An outer-rotor motor needs a part that ties its magnet ring to the shaft. Depths run rearward from the shoulder on the shaft against which it stands.

- Shaft: 6.83 mm with a flat 3.1 mm from the axis. A bearing's inner ring, 8.2 mm outside, follows at 4.2 mm, in a 13 mm bore.
- In front, a fixed shield with a 10.6 mm hole ends at 0.9 mm.
- Behind, the stator's 22 mm carrier begins at 3.4 mm and the coils at 4.05 mm, out to 18.6 mm radius. The 40 mm stack begins at 5.45 mm.
- Steel ring: 43.6 mm inside, 45.6 mm outside, starting at 1.8 mm, to be held true to the shaft.
- 28 magnets, 3.99 mm wide, between 20.3 and 21.78 mm radius. Their front ends belong level with the stack.
- Torque 0.74 N m, up to 1,920 rpm. The rotor won't be balanced.
- Quantity: 2,000 a year.

Between shield and stator carrier there are 2.5 mm. A 1.7 mm web fits there with 0.4 mm free on each side. Six 11 mm windows take out nearly 3 g and leave spokes 3 mm wide, plenty for 0.74 N m.

At the outside a 43.56 mm spigot centres the steel ring, which is bonded on against a 0.5 mm flange. The spigot's rim ends in a comb of 28 slots, 4.04 mm wide and 1.5 mm deep. It spaces the magnets to within 0.05 mm, because nobody balances the rotor later, and the slot floors set them level with the stack.

In the centre a 10 mm boss passes the shield's hole. It ends in an 8.2 mm collar that touches only the bearing's inner ring. The flatted bore is pressed on the shaft.

7075-T6 is light and doesn't short the magnets' ends as steel would. The hub is turned, with rim and pilot hole in one chucking; comb, windows and broached bore follow.

The part in CadQuery (millimetres):

```python
"""Rotor hub, with its origin at the shaft's shoulder and +z toward the rear.

Names that end in _AT are depths behind the face of the actuator's front ring, which lies 26.6 mm ahead of that shoulder.
"""

import cadquery as cq

LEAD = 0.3
GLUE = 0.04
LAMINATIONS, LAMINATION_T, STACK_BACK_AT = 23, 0.35, 40.1
STACK_L = LAMINATIONS * LAMINATION_T
STACK_AT = STACK_BACK_AT - STACK_L
HUB_AT = 26.6
HUB_SEAT_D = 6.8
HUB_SEAT_FLAT = 3.1
HUB_BOSS_D, HUB_COLLAR_D, HUB_COLLAR_L, HUB_RIM_ID = 10, 8.2, 0.4, 41.4
HUB_WEB_AT, HUB_WEB_T, HUB_RIM_T, HUB_WINDOWS, HUB_WINDOW_D, HUB_WINDOW_R = 27.9, 1.7, 0.5, 6, 11, 14
YOKE_D = 45.6
YOKE_ID = 43.6
YOKE_AT = HUB_WEB_AT + HUB_RIM_T
POLES = 28
COMB_AT, COMB_SLOT_W = STACK_AT + 1.5, 4.04
ROTOR_BEARING_AT = 30.8


def half_section(corners, front=0):
    """The outline of a turned piece from (diameter, z) corners; front is the depth at which its origin lies."""
    return cq.Workplane("XZ").polyline([(d / 2, z - front) for d, z in corners]).close()


def d_section(d, flat):
    """A round section with a flat on +x."""
    return cq.Sketch().circle(d / 2).push([(flat + d / 2, 0)]).rect(d, d, mode="s").reset()


web_back, collar, spigot = HUB_WEB_AT + HUB_WEB_T, ROTOR_BEARING_AT - HUB_COLLAR_L, YOKE_ID - GLUE
hub = half_section([
    (0, HUB_AT), (HUB_BOSS_D - 2 * LEAD, HUB_AT), (HUB_BOSS_D, HUB_AT + LEAD), (HUB_BOSS_D, HUB_WEB_AT),
    (YOKE_D, HUB_WEB_AT), (YOKE_D, YOKE_AT), (spigot, YOKE_AT),
    (spigot, COMB_AT - LEAD), (spigot - 2 * LEAD, COMB_AT), (HUB_RIM_ID, COMB_AT),
    (HUB_RIM_ID, web_back), (HUB_BOSS_D, web_back), (HUB_BOSS_D, collar),
    (HUB_COLLAR_D, collar), (HUB_COLLAR_D, ROTOR_BEARING_AT), (0, ROTOR_BEARING_AT),
], HUB_AT).revolve(360, (0, 0), (0, 1))

seat = cq.Workplane("XY").placeSketch(d_section(HUB_SEAT_D, HUB_SEAT_FLAT)).extrude(ROTOR_BEARING_AT - HUB_AT)
windows = (
    cq.Workplane("XY")
    .polarArray(HUB_WINDOW_R, 0, 360, HUB_WINDOWS)
    .circle(HUB_WINDOW_D / 2)
    .extrude(ROTOR_BEARING_AT - HUB_AT)
)
slots = (
    cq.Workplane("XY")
    .workplane(offset=STACK_AT - HUB_AT)  # the slots' floors set the magnets level with the stack
    .polarArray(YOKE_ID / 2, 0, 360, POLES)
    .rect(COMB_SLOT_W, COMB_SLOT_W)
    .extrude(COMB_AT - STACK_AT)
)

result = hub.cut(seat).cut(windows).cut(slots)
```
